- Keeps hands off a generator's muffler, reached from behind, above or below.
- Datum: the muffler's centre; x along it, y outward to the back, z up.
- The shell is 205 mm long, 170 mm high and 100 mm deep, with full rounds of 50 mm radius at top and bottom. It reaches 350 °C.
- Four posts with M6 threads stand 12 mm off the shell: on top and underneath at x = 0, y = 0, and on the back at x = ±70, z = 0.
- Everything must stay within y = 100 mm, the outside of the frame.
- The muffler needs air round it, and fingers (12.5 mm) must not get through.
- Outdoors; 50,000 a year.

The guard follows the shell at a distance. One strip of 0.8 mm DC01 with four 45° bends runs over the top, down the back and underneath. The slanted parts pass the rounds at 12.4 mm, so the air gap is never less than the posts' 12 mm. Flat blanks and brake bends need no drawing tool.

Eight slots, 72 × 6 mm, let air through the back and stop a finger. The free corners are rounded to 8 mm.

Between the back posts the hot shell grows by 140 mm × 12e-6 × 330 K = 0.55 mm. The 7 mm holes give each M6 bolt 0.5 mm either way, which takes it up. Heat-resistant paint covers the guard.

It is 215 mm long, 5 mm past the shell at each end. At 190 mm, 7.5 mm of shell at 350 °C would stay bare at each end. The muffler's end faces and its front are not covered; the brief asks for cover from behind, above and below.

The shell's front is at y = -50, and both free edges stand 5 mm past it, at y = -55. A guard that started at y = -40 on top and y = -14 underneath would leave 10 mm open from above and 36 mm from below. Edges flush with the shell's front would still bare its corners, where the guard's own corners are rounded.

So hands that come from behind, above or below meet the guard before the shell. The lower edge clears the muffler's bracket by 4 mm. It closes the way by which the nut of the alternator's rear mount comes in from behind, so the guard goes on after that nut.

The part in CadQuery (millimetres):

```python
"""Muffler guard."""

import math

import cadquery as cq

MUFFLER_SIZE = (170, 100)
GUARD_T, GUARD_GAP, GUARD_LEN, GUARD_BOLT_X = 0.8, 12, 215, 70
BEND_R = 2  # inner radius

GUARD_TOP, GUARD_BACK = (size / 2 + GUARD_GAP + GUARD_T / 2 for size in MUFFLER_SIZE)


def guard_side(d):
    """The corners of the section, at a distance d outside the sheet's middle line."""
    top, back = GUARD_TOP + d, GUARD_BACK + d
    shift = d * math.tan(math.radians(22.5))
    return [
        (-55, top),
        (GUARD_BACK - 36 + shift, top),
        (back, GUARD_TOP - 36 + shift),
        (back, 36 - GUARD_TOP - shift),
        (GUARD_BACK - 36 + shift, -top),
        (-55, -top),
    ]


def is_outer(edge):
    c = edge.Center()
    return c.y + abs(c.z) > GUARD_BACK + GUARD_TOP - 36


# Bent sheet
guard = (
    cq.Workplane("YZ")
    .polyline(guard_side(GUARD_T / 2) + guard_side(-GUARD_T / 2)[::-1])
    .close()
    .extrude(GUARD_LEN / 2, both=True)
)
guard = (
    guard.edges("|X")
    .filter(lambda e: e.Center().y > 0 and not is_outer(e))
    .fillet(BEND_R)
)
guard = (
    guard.edges("|X")
    .filter(lambda e: e.Center().y > 0 and is_outer(e))
    .fillet(BEND_R + GUARD_T)
)

# Rounded corners of the two free ends
guard = guard.edges("|Z").filter(lambda e: e.Center().y < 0).fillet(8)

# Slots and bolt holes in the back
guard_cutouts = (
    cq.Workplane("XZ")
    .pushPoints([(x, z) for x in (-44, 44) for z in (-44, -28, 28, 44)])
    .slot2D(72, 6)
    .pushPoints([(-GUARD_BOLT_X, 0), (GUARD_BOLT_X, 0)])
    .circle(3.5)
    .extrude(-2 * GUARD_BACK)
)

# Hole through the top and bottom
end_holes = cq.Workplane("XY").circle(3.5).extrude(GUARD_TOP + 10, both=True)

result = guard.cut(guard_cutouts).cut(end_holes)
```
